After a gripper lets go of a carton, a plate comes down and pushes it into its crate. Origin: the centre of the plate's top face.

- Two air cylinders drive it. Their M12 × 1.25 rod ends stand at (0, ±195), each held by a 6 mm thin nut, 18 mm across flats, on either side.
- Four 20 mm guide rods end on its top at (±85, ±183), each with an M8 screw from below.
- The push on the carton must be 120 to 200 N. The cylinders give 48 N of it, the moving rods weigh 74 N, and the plate's weight does the rest.
- At rest it lies between the shut jaws, 247 mm apart.
- It must trip a plunger valve above (0, −138).
- The underside meets cardboard and must not mark it.
- 120 a year.

Weight is the main limit: 200 − 48 − 74 leaves 78 N, or 8 kg. A plate of 240 × 460 × 15 mm weighs 4.5 kg in aluminium 6061-T6, which gives a push of 166 N. In steel it would weigh 13 kg and push with 250 N.

The 240 mm width leaves 3.5 mm to each shut jaw. The 460 mm length takes in both cylinders and covers the valve's plunger.

Fifteen millimetres of thickness lets the lower nuts and the screw heads sink into the underside. The thin nuts sit in 28 mm counterbores, 7 mm deep, and the M8 heads in 14 mm ones, 8 mm deep. Nothing stands out toward the carton, and at least 7 mm of plate remains under each head. Left sharp, the underside's outer edge and the rims of its counterbores could score the cardboard, so they have a 1 mm chamfer, milled along with the counterbores.

The outline is laser-cut, with 4 mm corners. The counterbores are milled, all from one side, and the plate is powder coated.

CAD program (CadQuery, mm):

```python
"""Press plate. The origin is the centre of its top face; the carton's side is at z = -15."""

import cadquery as cq

CLEAR = {3: 3.4, 4: 4.5, 5: 5.5, 6: 6.6, 8: 9, 10: 11, 12: 13.5, 16: 18}  # ISO 273 medium, but M16 is 0.5 wider
SINK = {5: 10, 6: 11, 8: 14}  # counterbores for ISO 4762 heads
PLATE_T = 15
PLATE_R = 4
PRESS_W = 240
PRESS_L = 460
PRESS_SINK = (28, 7)
PRESS_EDGE = 1  # chamfer on the carton's side
ROD_GRID = (170, 366)
PUSH_Y = 195

PUSH_AT = [(0, side * PUSH_Y) for side in (-1, 1)]

plate = (
    cq.Workplane("XY")
    .rect(PRESS_W, PRESS_L)
    .extrude(-PLATE_T)
    .edges("|Z")
    .fillet(PLATE_R)
    .faces("<Z")
    .workplane()
    .pushPoints(PUSH_AT)
    .cboreHole(CLEAR[12], *PRESS_SINK)
    .faces("<Z")
    .workplane()
    .rect(*ROD_GRID, forConstruction=True)
    .vertices()
    .cboreHole(CLEAR[8], SINK[8], 8)
    .faces("<Z")
    .edges()
    .chamfer(PRESS_EDGE)  # outer edge and counterbore rims
)

result = plate
```
